A floor-standing pet toy of 1.7 kg needs feet that keep it from sliding on tiles and wood, 300,000 of them a year. Each sits in a plain 6 mm hole through the toy's 2.2 mm ABS floor, whose underside must stand 5 mm above the ground, and goes in from below by hand without any other part. When a dog leans on the rim, nearly all of its 100 N can come down on one foot, about 105 N with the toy's own share; the feet also meet water and grit.

Grip and a push-in fit both call for something soft, so the foot is natural rubber, pressed in a mould that parts at the shoulder.

The pad is 11 mm across and 5 mm high, with its lower edge rounded by 1.2 mm. Its shoulder bears on the floor's underside and takes the load, so the stem carries none. The stem is 6 mm thick and 2.2 mm long to match the hole. Above it a barb swells to 7.4 mm and then tapers to 4.4 mm, which leads it in and holds it by 0.7 mm all round. It is soft enough to strip out of the mould.

A blind hole from below, 3 mm wide at its end, takes a pin that pushes the tip through and lets the stem stretch thinner on the way. The ring left on the ground is about 42 mm², so 105 N presses with 2.5 MPa, for short times only.

CAD program (build123d, mm):

```python
"""Foot."""

import math
from functools import cache
from build123d import *

FOOT_H = 5
FLOOR_WALL = 2.2
FOOT_D, FOOT_STEM = 11, 6
LOW = (Align.CENTER, Align.CENTER, Align.MIN)


def tan(degrees):
    return math.tan(math.radians(degrees))


def pillar(d, start, end, draft=1, mode=Mode.ADD):
    """At each current place, a round of diameter d at height start that widens by its draft toward height end."""
    sizes = [d / 2, d / 2 + abs(end - start) * tan(draft)][::1 if end > start else -1]
    with Locations((0, 0, min(start, end))):
        if draft:
            Cone(*sizes, abs(end - start), align=LOW, mode=mode)
        else:
            Cylinder(d / 2, abs(end - start), align=LOW, mode=mode)


def turned(plane, *profile, mode=Mode.ADD):
    """The profile of radii and heights, revolved about the plane's normal."""
    outline = Face(Wire.make_polygon([plane.from_local_coords((r, 0, z)) for r, z in profile]))
    revolve(outline, Axis(plane.origin, plane.z_dir), mode=mode)


@cache
def make_foot():
    with BuildPart() as foot:
        stem, top = FOOT_STEM / 2, FLOOR_WALL
        turned(Plane.XY, (0, -FOOT_H), (FOOT_D / 2 - 0.3, -FOOT_H), (FOOT_D / 2, 0), (stem, 0), (stem, top), (stem + 0.7, top), (stem + 0.7, top + 0.6), (stem - 0.8, top + 3), (0, top + 3))
        fillet(foot.edges().sort_by(Axis.Z)[0], 1.2)
        pillar(3, top, -FOOT_H, 2, Mode.SUBTRACT)  # takes the pin that pushes it home
    return foot.part


result = make_foot()
```
